- Keeps one 6 kg battery in an open bay at the back of a mower. Each battery must come out rearward on its own.
- Datum: the bay's inside corner, where its front wall meets its floor; rearward and up.
- Battery: 181 wide, 77 deep, 167 high, from 3.5 to 80.5 rearward. Its terminals are both near one end of its top.
- Foam, 3.5 mm thick when squeezed, goes between battery and strap on top and behind. The same foam already lines the front wall and the side walls; three batteries side by side fill the width between, so none can slide sideways.
- Floor: 3 mm plate with a slot 38 mm wide and 5 mm long, centred 85.5 rearward.
- Front wall: an M6 nut at 190 up, reached from the rear.
- Room: a cover 101 rearward and 203 up. It is unscrewed before a battery comes out.
- Load: 3 g in any direction, 177 N.
- Damp; acid is sealed in. 450 a year.

With a slot below and a nut above, one screw is enough: the strap's tail hooks through the floor, and a 6.6 mm hole takes the M6 at the top. Undo that, lift the strap, and the battery slides out.

I laser a 30 mm wide strip of S235 and fold it twice. It runs down the wall, over the battery at 170.5 mm and down behind it at 84 mm, so the foam is squeezed on both faces. The narrow strip stays in the middle, away from the terminals.

The rear leg takes the push rearward. Treated as a 170 mm span with 177 N in its middle, it sees 7.5 Nm; a 30 x 3 mm section makes that 168 MPa, below the 235 MPa yield. An upward push is worse, as the straight tail can slide up in its slot and leaves the load to the screw. 177 N on the battery's middle, 40.5 mm from the upright tab, bends that tab with 7.2 Nm. Beside the screw's hole only 23.4 mm of width is left, which makes 204 MPa, still below yield. A 2 mm strip would bend.

The tail reaches 7 mm below the floor plate, so it can't jump out while the screw holds. Zinc plating suits the damp bay.

The part in build123d (millimetres):

```python
"""Battery strap. Its tail hooks into the bay's floor, and one bolt holds its top.

x runs across, y rearward and z up; the bay's inside corner lies at y = 450, z = 175.
"""

from build123d import *

CLEAR = {3: 3.4, 4: 4.5, 6: 6.6, 8: 9, 10: 11, 12: 13}  # clearance holes
WALL_X = 275
BOX_REAR = 450
PAN_T = 3
PAN_FLOOR = 172
BATTERY = (77, 181, 167)
FOAM_FITTED = WALL_X - 1.5 * BATTERY[1]
BATTERY_Z = PAN_FLOOR + PAN_T
STRAP_T = 3
STRAP_W = 30
STRAP_BOLT_Z = 365
STRAP_Y = BOX_REAR + BATTERY[0] + 2 * FOAM_FITTED
BASE = (Align.CENTER, Align.CENTER, Align.MIN)
Y = Vector(0, 1, 0)
Z = Vector(0, 0, 1)


def outline(corners):
    """A closed outline; a corner (u, v, r) is rounded."""
    with BuildSketch() as sketch:
        Polygon(*[c[:2] for c in corners], align=None)
        for corner in corners:
            if len(corner) > 2:
                fillet(sketch.vertices().sort_by_distance((*corner[:2], 0))[0], corner[2])
    return sketch.sketch


def folded(corners, t):
    """The section of a folded sheet that lies to the left of the line. A corner's third figure is its inside radius (t if left out)."""
    points = [Vector(*c[:2]) for c in corners]
    lefts = [Z.cross(b - a).normalized() for a, b in zip(points, points[1:])]
    near, far = [corners[0][:2]], [tuple(points[0] + lefts[0] * t)[:2]]
    for corner, point, a, b in zip(corners[1:], points[1:], lefts, lefts[1:]):
        r = corner[2] if len(corner) > 2 else t
        turns_left = a.cross(b).Z > 0
        near.append((*corner[:2], r + t * turns_left))
        far.append((*tuple(point + (a + b) * (t / (1 + a.dot(b))))[:2], r + t * (not turns_left)))
    return outline(near + [corners[-1][:2], tuple(points[-1] + lefts[-1] * t)[:2]] + far[::-1])


def drill(points, way, d, depth):
    """Holes that start at the points and run the given way."""
    with Locations(*[Plane(p, z_dir=way).location for p in points]):
        Cylinder(d / 2, depth, align=BASE, mode=Mode.SUBTRACT)


top = BATTERY_Z + BATTERY[2] + FOAM_FITTED
with BuildPart() as strap:
    with BuildSketch(Plane.YZ):
        add(folded([(BOX_REAR, STRAP_BOLT_Z + 10), (BOX_REAR, top), (STRAP_Y, top), (STRAP_Y, PAN_FLOOR - 7)], STRAP_T))
    extrude(amount=STRAP_W / 2, both=True)
    drill([(0, BOX_REAR, STRAP_BOLT_Z)], Y, CLEAR[6], STRAP_T)

result = strap.part
```
